At the chin of a robot's tube cage, two parallel 22 mm steel tubes with a 2 mm wall, their axes 330 mm apart, must be held at that distance when the machine rides onto a kerb, which can put 1 kN on the middle of the tie. The joint lies where both tubes rise at 61 degrees, 50 mm up from the corner of their centrelines, and the straight part begins 26 mm from that corner. Stones and disinfectant strike it; the cage is welded and coated as a whole, and 500 are built a year.

A straight piece of the cage's own 22 x 2 mm tube does this, sawn from stock in S235, which welds to its neighbours without special care.

Between the side tubes it spans 308 mm. Taken as simply supported, 1 kN in the middle gives 1,000 × 0.308 / 4 = 77 N m. The section modulus is 577 mm³, so the stress is 133 MPa, and the welded ends lower it.

Both ends are notched to the side tubes' diameter, so that the bar sits close on them and the weld runs all round without a wide gap. The bar's axis lies 24 mm from the bends, so both notches meet straight tube and are alike.

CAD program (CadQuery, mm):

```python
"""Low bar. The origin is the middle of its axis, 50 up from the corners of the side tubes' centrelines; y runs along the bar, z up along the side tubes."""

import cadquery as cq

CAGE_Y = 165
TUBE_D, TUBE_WALL = 22, 2
SHORT_OF_AXIS = 5

tube = (
    cq.Workplane("XZ")
    .circle(TUBE_D / 2)
    .circle(TUBE_D / 2 - TUBE_WALL)
    .extrude(CAGE_Y - SHORT_OF_AXIS, both=True)
)

# The notch with which a tube's end sits on another tube.
cope = (
    cq.Workplane("XY")
    .pushPoints([(0, -CAGE_Y), (0, CAGE_Y)])
    .circle(TUBE_D / 2)
    .extrude(15, both=True)
)

result = tube.cut(cope)
```
